Stone slabs and glass panes stand on edge on this soft floor of a hand dolly. Datum: the middle of the metal top beneath it, x across, y along.

- The metal is a flat beam top, x = ±31.75 and y = ±257. A block level with it continues to x = 44.45 for y within ±31.75.
- A fixed jaw's face stands at x = −28.6, and its lining starts 4.8 mm above the metal. A post stands at x = 44.45, for y within ±31.75.
- A piece 12 to 65 mm thick, up to 340 kg, may be set down anywhere between jaw and post, and is then slid to the jaw. Its edge must not touch metal or catch on a step.
- Beam and block are separate parts, already bolted together.
- Rain, slurry and grit; no stains on stone.
- 1,500 a year.

One flat sheet gives a floor without joints or steps. It is EPDM, which stands weather, 3.2 mm thick, so it stays below the jaw lining. Common black EPDM holds oil that can creep into stone and stain it, so the sheet is of a non-staining grade without plasticiser oil, which costs more. Adhesive backing lets it bridge beam and block, and a die cuts the whole outline at once.

The main strip is 60.3 mm wide, from the jaw's face to the beam's edge at x = 31.75, and runs the beam's full 514 mm. A 12 mm pane at the jaw presses it with 3,335 / (12 × 514) = 0.54 MPa.

A tongue 63.5 mm wide covers the block and ends 0.5 mm from the post, so no pane can drop into the gap. A pane set down along the post stands on the tongue alone: 3,335 / (11.5 × 63.5) = 4.6 MPa. That lasts only until it is slid across, but needs a test. The pane sinks into the tongue, while the main strip beside it stays at full height, so the test must also show that the pane doesn't catch on the strip's long edge. All corners are rounded by 1.5 mm.

A main strip that ended at x = 28.6, as far from the middle as the jaw's face, would leave 3.2 mm of the beam's top bare beyond the tongue. A pane set down with its edge over this would stand on the tongue alone, and touch metal once it rocked lengthwise by 3.2 mm in 225, or 0.8°. So the strip reaches the beam's edge. Even so, a pane along the post that rocks by more than 0.8° hangs beside the beam at its low end, and strikes the beam's metal side when it is slid. So it must be held level until it stands on the main strip, and the dolly's instructions must say so.

CAD program (FreeCAD, mm):

```python
"""Rail strip. One level sheet from jaw to screw post, on which a pane stands and slides to the jaw."""

import FreeCAD as App
import Part
from FreeCAD import Vector

INCH = 25.4
TUBE = 2.5 * INCH
SPINE_LENGTH = 20.25 * INCH
PACKING = INCH / 2  # gives the opening of 2-7/8 inches
RUBBER = INCH / 8  # EPDM of a non-staining grade, without plasticiser oil
RUBBER_CORNER = 1.5
JAW_X = -TUBE / 2 + RUBBER  # the face of the jaw's lining
TONGUE_WIDTH = TUBE  # a tongue of the strip covers the packing block
TONGUE_GAP = 0.5  # to the screw post, far less than the thinnest pane
SCREW_POST_X = TUBE + PACKING
THROAT_X = SCREW_POST_X - TUBE / 2  # the screw post's inner face


def strip_corners():
    """The strip from the jaw to the spine's edge, with its tongue toward the screw post."""
    half = [(JAW_X, -SPINE_LENGTH / 2), (TUBE / 2, -SPINE_LENGTH / 2),
            (TUBE / 2, -TONGUE_WIDTH / 2), (THROAT_X - TONGUE_GAP, -TONGUE_WIDTH / 2)]
    return half + [(x, -y) for x, y in reversed(half)]


points = [Vector(x, y, 0) for x, y in strip_corners()]
outline = Part.Face(Part.makePolygon(points + points[:1]))
strip = outline.extrude(Vector(0, 0, RUBBER))
upright_edges = [e for e in strip.Edges if e.BoundBox.ZLength > RUBBER / 2]
strip = strip.makeFillet(RUBBER_CORNER, upright_edges)

result = strip
Part.show(result)
```
